Between a leg's motor and its screw bearings we need a housing for the reduction gear. It passes 27 kN of thrust and 13 Nm, outdoors. All dimensions run from the rear face, z 0, with the terminal box at 90°.

The motor enters from behind with a 44 mm pilot, 14 long, and six M5 screws at radius 32, at 0, 45, 135, 180, 225 and 315°, reaching 9 mm in. The gear unit, 62 mm across, sits with its foot at z 18 on five M3 screws, 56 mm circle, the first opposite the box. Ahead of it a loose coupling disc, 61 mm across, must stay within 1 mm of the axis.

At z 146 comes a 116 mm flange with a 63 mm spigot, 10 long, and eight M5 on a 106 mm circle from 22.5°. Their heads go on our side.

The box's floor lies 44 mm from the axis and ends at z 118. Its post, M4, lands 35 mm out at z 9. We build six a year.

The box leaves 44 mm of radius up to z 118, while the front joint needs 116 mm across. So the housing is a slim neck with a flange at its far end, turned from 303 stainless bar, which needs no paint.

The neck is 72 mm outside and 63 mm inside. That bore keeps the 61 mm disc within 1 mm of the axis and also takes the spigot. The 4.5 mm wall has 954 mm², so 27 kN gives 29 MPa.

The flange is 18 mm thick and starts at z 128, 10 mm beyond the box. Bending is worst at the step between them, an estimated 100 MPa that is still to be tested. An R6 fillet eases it, and the M5 heads still clear the fillet.

An 18 mm floor at the rear holds the threads for motor and gear. A short flat at 35 mm, with an M4 thread, takes the box's post there, where the metal is thick.

The whole bore is turned in one chucking. The gear's seat and the motor's register are then ground in one holding, so motor and gear run true.

CAD program (FreeCAD, mm):

```python
"""Gear housing."""

import math
import FreeCAD as App
import Part
from FreeCAD import Vector

PITCH = {3: 0.5, 4: 0.7, 5: 0.8, 6: 1, 8: 1.25, 10: 1.5, 12: 1.75, 16: 2}  # ISO 261 coarse
CLEAR = {3: 3.4, 4: 4.5, 5: 5.5, 6: 6.6, 8: 9, 10: 11, 16: 17.5}  # ISO 273 medium
EDGE = 0.5  # lead-in chamfer
DRILL_POINT = 118


def tapped(spot, way, d, depth):
    """A blind tapped hole that enters at spot and runs along way."""
    core = round(d - PITCH[d] + 0.03, 1) / 2
    core_depth = depth + 2 * PITCH[d]
    point = core / math.tan(math.radians(DRILL_POINT / 2))
    thread = Part.makeCylinder(d / 2, depth, spot, way)
    drilled = Part.makeCylinder(core, core_depth - depth, spot + way * depth, way)
    tip = Part.makeCone(core, 0, point, spot + way * core_depth, way)
    return thread.fuse([drilled, tip]).removeSplitter()


def polar(r, angle):
    return r * math.cos(math.radians(angle)), r * math.sin(math.radians(angle))


def circle_of(count, d, start=0):
    return [polar(d / 2, start + 360 * k / count) for k in range(count)]


GEAR_AT = 348
THRUST_AT = 494
SPLINE_AT = 366
TUBE_D = 116
TUBE_PCD = 106
NECK_D = 72
TUBE_SCREWS = circle_of(8, TUBE_PCD, 22.5)
MOTOR_PILOT_D = 44
NECK_SCREWS = [polar(32, a) for a in (0, 45, 135, 180, 225, 315)]
SPLINE_D = 62
SPLINE_SCREWS = circle_of(5, 56, 270)
GEAR_L, GEAR_FLANGE_H, NECK_ROOT_R, GEAR_FLOOR, GEAR_BORE = THRUST_AT - GEAR_AT, 18, 6, SPLINE_AT - GEAR_AT, 63
SPACER_FACE = 35
SPACER_FLAT_W = 14
SPACER_AT = 357


def turn():
    """The turned body, with its bore and the fillet at the neck's root."""
    neck, tube = NECK_D / 2, TUBE_D / 2
    pilot, spline, bore = MOTOR_PILOT_D / 2, SPLINE_D / 2, GEAR_BORE / 2
    flange = GEAR_L - GEAR_FLANGE_H
    points = [
        (neck, flange - NECK_ROOT_R),
        (neck, EDGE),
        (neck - EDGE, 0),
        (pilot + EDGE, 0),
        (pilot, EDGE),
        (pilot, GEAR_FLOOR - EDGE),
        (pilot + EDGE, GEAR_FLOOR),
        (spline, GEAR_FLOOR),
        (spline, GEAR_FLOOR + 12 - (bore - spline)),
        (bore, GEAR_FLOOR + 12),
        (bore, GEAR_L - EDGE),
        (bore + EDGE, GEAR_L),
        (tube - EDGE, GEAR_L),
        (tube, GEAR_L - EDGE),
        (tube, flange + EDGE),
        (tube - EDGE, flange),
        (neck + NECK_ROOT_R, flange),
    ]
    corners = [Vector(r, 0, z) for r, z in points]
    x, z = polar(NECK_ROOT_R, 135)
    middle = Vector(neck + NECK_ROOT_R + x, 0, flange - NECK_ROOT_R + z)
    root = Part.Arc(corners[-1], middle, corners[0]).toShape()
    section = Part.Face(Part.Wire(Part.makePolygon(corners).Edges + [root]))
    return section.revolve(Vector(0, 0, 0), Vector(0, 0, 1), 360)


def flat(y, start, end):
    """What stands beyond y, from start to end along the axis."""
    return Part.makeBox(TUBE_D, TUBE_D, end - start, Vector(-TUBE_D / 2, y, start))


def make_gear_housing():
    housing = turn()
    housing = housing.cut(flat(SPACER_FACE, 0, SPACER_AT - GEAR_AT + SPACER_FLAT_W / 2))
    holes = [tapped(Vector(x, y, 0), Vector(0, 0, 1), 5, 11) for x, y in NECK_SCREWS]
    holes += [Part.makeCylinder(3 / 2, GEAR_FLOOR, Vector(x, y, 0)) for x, y in SPLINE_SCREWS]
    holes += [Part.makeCylinder(CLEAR[5] / 2, GEAR_FLANGE_H, Vector(x, y, GEAR_L - GEAR_FLANGE_H)) for x, y in TUBE_SCREWS]
    holes.append(tapped(Vector(0, SPACER_FACE, SPACER_AT - GEAR_AT), Vector(0, -1, 0), 4, 8.5))
    return housing.cut(holes)


result = make_gear_housing()
Part.show(result)
```
